- Intermediate member of a three-rail slide, running between a fixed rail and the rail on the case. Datum: its rear end x = 0, centre line y = 0, back of the fixed rail z = 0.
- 5 mm balls at z = 7.5: outer rows at y = ±19.55, inner rows at ±12.
- Bending moment in the plane of the rail: 38 N·m at x = 238.
- The fixed rail's web reaches z = 1, and M4 nuts on its centre line reach z = 3.2 at most. The case rail's web starts at z = 11.5.
- Shut, two of those nuts lie at x = 349 and 447.5 and must be reachable.
- Fully out, the rear end pushes on ball strips spanning y = 17.95 to 19.95.
- Shut, it meets a rubber buffer at x = 9, z = 5 to 10.8.
- A 225 mm ball cage must not run back past x = 116.5.
- A plastic stop plugs in with a T-key: bar 22.7 mm wide, x = 471.15 to 475.85; stem 7.7 mm wide, to 479.85.
- 100,000 a year; condensation possible.

Each edge has to offer a race on both sides within 7.55 mm, so I fold it into an open hem with a 0.45 mm gap. The hem also puts the steel where bending needs it: about 17 mm² per edge, 31 mm apart, gives 38,000 / 31 / 17 = 72 N/mm². DC01 at 1 mm carries that. The section is roll-formed, and zinc-plated only after all the press work, so that the cut edges are covered against condensation too.

A central ridge lifts the underside to z = 3.5, which clears the nuts by at least 0.3 mm. Two 30 × 10 mm slots reach them.

The end press does the rest. It spreads the last 5 mm of the walls to y = 19.2 as lugs for the ball strips. It stands up a 10 mm wide tab at x = 9 for the buffer, and two small ones that stop the cage at 116.5. It also punches the T-window, with 0.15 mm of play round the key. The races start 1 mm in front of the lugs. The rail is 484 mm long.

The model, in FreeCAD:

```python
"""Middle rail."""

import FreeCAD as App
import Part
from FreeCAD import Vector
from math import acos, asin, copysign, cos, degrees, radians, sin

BALL_D, BALL_Z = 5, 7.5
RACE_R = BALL_D / 2 + 0.05  # the races are gauged, and the play is set by the grade of the balls
LIP, LIP_WRAP = 1.25, 25  # flat beyond a section's last race, and how far that race wraps the ball
OUTER_H = 46.2
OUTER_T = 1
OUTER_BALL_Y = OUTER_H / 2 - OUTER_T - RACE_R
FIX_W = 5
MIDDLE_L, MIDDLE_T, MIDDLE_Z = 484, 1, 2
RIDGE_W, RIDGE_H, RIDGE_SLOPE, RIDGE_R = 12.4, 1.5, 45, 0.8  # the ridge passes over the nuts
RIDGE_TOP = MIDDLE_Z + RIDGE_H + MIDDLE_T
MIDDLE_BEND_R, HEM_R, HEM_GAP = 2, 0.7, 0.45
BUTT_X, BUTT_W, BUTT_H, BUTT_RELIEF = 9, 10, 6, 4  # lanced tab that meets the bumper; its tip is pierced free
CAGE_STOP_X, CAGE_STOP_Y, CAGE_STOP_W, CAGE_STOP_H = 116.5, 4, 3, 2
LUG_L, LUG_Y, LUG_TOP, LUG_R = 5, 19.2, 7, 1.2  # the rear ends of the walls are spread, to drive the ball strips
RACE_X = LUG_L + MIDDLE_T  # the races begin in front of a relief
ACCESS_L, ACCESS_W, SIGHT_X = 30, 10, 392
ACCESS_X = (443, 355)  # the front nuts are held through these slots
KEY_X, KEY_L, KEY_W, KEY_R, KEY_NOSE_R = 471, 5, 23, 0.5, 4  # T-window for the front stop


def sind(angle):
    return sin(radians(angle))


def cosd(angle):
    return cos(radians(angle))


def joggle(t, r):
    """The step beside the ridge: the flat between its two bends, and the width that it takes."""
    slope = (RIDGE_H - (2 * r + t) * (1 - cosd(RIDGE_SLOPE))) / sind(RIDGE_SLOPE)
    return slope, (2 * r + t) * sind(RIDGE_SLOPE) + slope * cosd(RIDGE_SLOPE)


def middle_section():
    slope, run = joggle(MIDDLE_T, RIDGE_R)
    reach = RACE_R + MIDDLE_T + MIDDLE_BEND_R
    under = degrees(asin((BALL_Z - MIDDLE_Z - MIDDLE_T - MIDDLE_BEND_R) / reach))
    over = degrees(acos((RACE_R + MIDDLE_T + HEM_GAP / 2) / (RACE_R + MIDDLE_T + HEM_R)))
    web = OUTER_BALL_Y - reach * cosd(under) - RIDGE_W / 2 - run
    return [(RIDGE_W / 2, -RIDGE_SLOPE, RIDGE_R), (slope, RIDGE_SLOPE, RIDGE_R), (web, 90 + under, MIDDLE_BEND_R),
            (0, -under - over, RACE_R), (0, 180 + 2 * over, HEM_R), (0, -over - LIP_WRAP, RACE_R), (LIP, 0, 0)]


def lug_section():
    corner = LUG_R + MIDDLE_T
    web = LUG_Y - corner - RIDGE_W / 2 - joggle(MIDDLE_T, RIDGE_R)[1]
    return [*middle_section()[:2], (web, 90, LUG_R), (LUG_TOP - MIDDLE_Z - corner, 0, 0)]


def strip_side(path, t, z, lift):
    """One side of a strip, as (start, middle, end) of each arc and (start, None, end) of each flat."""
    at, heading, pieces = (0, z + lift), 0, []
    for flat, angle, r in path:
        if flat:
            end = (at[0] + flat * cosd(heading), at[1] + flat * sind(heading))
            pieces.append((at, None, end))
            at = end
        if angle:
            radius = copysign(r + (t - lift if angle > 0 else lift), angle)
            x, y = at[0] - radius * sind(heading), at[1] + radius * cosd(heading)
            middle, end = [(x + radius * sind(a), y - radius * cosd(a)) for a in (heading + angle / 2, heading + angle)]
            pieces.append((at, middle, end))
            at = end
            heading += angle
    return pieces


def strip_face(origin, across, path, t, z):
    """The cut face of a strip of thickness t that starts level with its underside at z."""
    def place(point):
        return origin + across * point[0] + Vector(0, 0, point[1])

    lower, upper = strip_side(path, t, z, 0), strip_side(path, t, z, t)
    route = [*lower, (lower[-1][2], None, upper[-1][2])]
    route += [(end, middle, start) for start, middle, end in reversed(upper)]
    route.append((upper[0][0], None, lower[0][0]))
    edges = []
    for start, middle, end in route:
        if middle:
            curve = Part.Arc(place(start), place(middle), place(end))
        else:
            curve = Part.LineSegment(place(start), place(end))
        edges.append(curve.toShape())
    return Part.Face(Part.Wire(edges))


def channel(path, t, z, start, end):
    """A symmetric section, from x = start to end."""
    half = strip_face(Vector(start, 0, 0), Vector(0, 1, 0), path, t, z).extrude(Vector(end - start, 0, 0))
    return half.fuse(half.mirror(Vector(0, 0, 0), Vector(0, 1, 0)))


def lance_tip(x, height, t):
    """Where the window of a lanced tab ends."""
    return x + height - t + radians(90) * t


def lance(x, y, z, width, height, t):
    """A tab sheared from a web whose top is at z, and stood up with its rear face at x: (window, tab)."""
    root, r = x - t / 2, t / 2
    window = Part.makeBox(lance_tip(x, height, t) - root, width, t, Vector(root, y - width / 2, z - t))
    side = strip_face(Vector(root, y - width / 2, 0), Vector(1, 0, 0), [(0, 90, r), (height - r, 0, 0)], t, z - t)
    return window, side.extrude(Vector(0, width, 0))


def middle_channel(start, end):
    """The middle rail's sections: at its lugs, at their reliefs and along its races."""
    ridge, step, (web, _, _) = middle_section()[:3]
    z = RIDGE_TOP - MIDDLE_T
    return (channel(lug_section(), MIDDLE_T, z, start, LUG_L)
            .fuse(channel([ridge, step, (web, 0, 0)], MIDDLE_T, z, LUG_L, RACE_X))
            .fuse(channel(middle_section(), MIDDLE_T, z, RACE_X, end))
            .removeSplitter())


def middle_lances():
    stops = [(CAGE_STOP_X - MIDDLE_T, side * CAGE_STOP_Y, CAGE_STOP_W, CAGE_STOP_H) for side in (-1, 1)]
    return [lance(x, y, RIDGE_TOP, width, height, MIDDLE_T) for x, y, width, height in [(BUTT_X, 0, BUTT_W, BUTT_H), *stops]]


def upright_edges(box):
    return [edge for edge in box.Edges if edge.BoundBox.ZLength > 1]


def slot(x, length, width, height):
    """A round-ended slot along x, centred at x."""
    r = width / 2
    rear, front = x - length / 2 + r, x + length / 2 - r
    outline = Part.Wire([
        Part.LineSegment(Vector(rear, -r, 0), Vector(front, -r, 0)).toShape(),
        Part.Arc(Vector(front, -r, 0), Vector(front + r, 0, 0), Vector(front, r, 0)).toShape(),
        Part.LineSegment(Vector(front, r, 0), Vector(rear, r, 0)).toShape(),
        Part.Arc(Vector(rear, r, 0), Vector(rear - r, 0, 0), Vector(rear, -r, 0)).toShape(),
    ])
    return Part.Face(outline).extrude(Vector(0, 0, height))


key = Part.makeBox(KEY_L, KEY_W, RIDGE_TOP, Vector(KEY_X, -KEY_W / 2, 0))
key = key.makeFillet(KEY_R, upright_edges(key))
key_nose = Part.makeBox(KEY_L / 2 + KEY_NOSE_R, 2 * KEY_NOSE_R, RIDGE_TOP, Vector(KEY_X + KEY_L / 2, -KEY_NOSE_R, 0))
key_nose = key_nose.makeFillet(KEY_NOSE_R - 0.3,
                               [edge for edge in upright_edges(key_nose) if edge.CenterOfMass.x > KEY_X + KEY_L])
access = [slot(x, ACCESS_L, ACCESS_W, RIDGE_TOP) for x in ACCESS_X]
sight = Part.makeCylinder(FIX_W / 2, RIDGE_TOP, Vector(SIGHT_X, 0, 0))
relief = Part.makeBox(BUTT_RELIEF, BUTT_W, RIDGE_TOP, Vector(lance_tip(BUTT_X, BUTT_H, MIDDLE_T), -BUTT_W / 2, 0))

rail = middle_channel(0, MIDDLE_L)
for cutter in [key, key_nose, *access, sight, relief]:
    rail = rail.cut(cutter)
for window, tab in middle_lances():
    rail = rail.cut(window).fuse(tab)

result = rail.removeSplitter()
Part.show(result)
```
